In a pet toy's drive, two acetal spring pawls turn a 3 mm steel shaft anticlockwise, seen from above, and click back the other way. The pawls sit opposite each other, 2 mm high, with tips at 10.9 mm radius when relaxed, on a pinion whose 6.8 mm hub is flush with their upper face; measured up from their lower face, the shaft has a knurl raised to 3.15 mm from 2.6 to 7.3 mm, and the case leaves 13 mm radius up to height 6, then a 7.2 mm hole up to 8.2. The part that the pawls drive must pass 27 mN m to the shaft at about 250 rpm and lose no more than a tenth of a turn before it bites; it runs in a little grease, and 100,000 are wanted yearly.

Twelve teeth bite within 30 degrees, inside the tenth of a turn allowed. An even number also lets both opposite pawls engage together, so each carries only 27 / 11 / 2 = 1.2 N.

The teeth line the inside of a cup, 0.7 mm deep, with a steep face for driving and a long ramp for the return. Nylon 6 is tough and runs quietly against acetal. The cup is 24.6 mm across, which leaves 1.3 mm of wall outside the teeth and clears the case.

A 6.6 mm hub rises through the case's hole. Its 3.0 mm bore is pressed on the 3.15 mm knurl, so no key or screw is needed. Below the web the hub stands slightly proud, 0.05 mm over the pawls' level, so that the pinion rubs there on a small radius. Teeth and bore open downward and come off one core.

The model, in CadQuery:

```python
"""Ratchet cup. Z runs up the shaft, with the pawls' lower face at z = 57.7."""

import math
import cadquery as cq

THIN = 1.5  # of the inner mouldings
DRAFT = 1.0
PLAY, LEAD_IN = 0.2, 0.3
SHAFT_D = 3
BUSH_FLANGE = (7.2, 0.9)
BUSH_Z = (50.3, 72.4)
THRUST_WASHER = (3.2, 7, 0.5)  # nylon washer M3
PINION_Z = (BUSH_Z[0] + BUSH_FLANGE[1] + THRUST_WASHER[2], 57)
PAWL_Z = (57.7, 59.7)
PAWL_TIP = 108
RATCHET_TEETH, RATCHET_R, RATCHET_DEEP, CUP_R, CUP_HUB_D, CUP_TOP = 12, 11, 0.7, 12.3, 6.6, 65.4


def polar(r, degrees):
    return r * math.cos(math.radians(degrees)), r * math.sin(math.radians(degrees))


rim, thrust, web, step, bore = PINION_Z[1], PAWL_Z[1] + 0.05, PAWL_Z[1] + 2 * PLAY, 360 / RATCHET_TEETH, SHAFT_D
tooth = [(RATCHET_R - RATCHET_DEEP + 0.05, -0.75 * step), (RATCHET_R - 0.1, -0.25 * step), (RATCHET_R, 0), (RATCHET_R - RATCHET_DEEP, 0)]

ratchet = (
    cq.Workplane("XY", origin=(0, 0, rim))
    .polyline([polar(r, PAWL_TIP + 0.1 + k * step + a) for k in range(RATCHET_TEETH) for r, a in tooth])
    .close()
    .extrude(web - rim)
)
hub = cq.Workplane("XY", origin=(0, 0, thrust)).circle(CUP_HUB_D / 2).extrude(CUP_TOP - thrust, taper=DRAFT)

result = (
    cq.Workplane("XY", origin=(0, 0, rim))
    .circle(CUP_R)
    .extrude(web + THIN - rim, taper=DRAFT)
    .cut(ratchet)
    .union(hub)
    .faces(">Z")
    .workplane(origin=(0, 0, CUP_TOP))
    .hole(bore)
    # The chamfer at the mouth of the bore.
    .faces(">Z")
    .edges(cq.selectors.RadiusNthSelector(0))
    .chamfer(LEAD_IN)
)
```
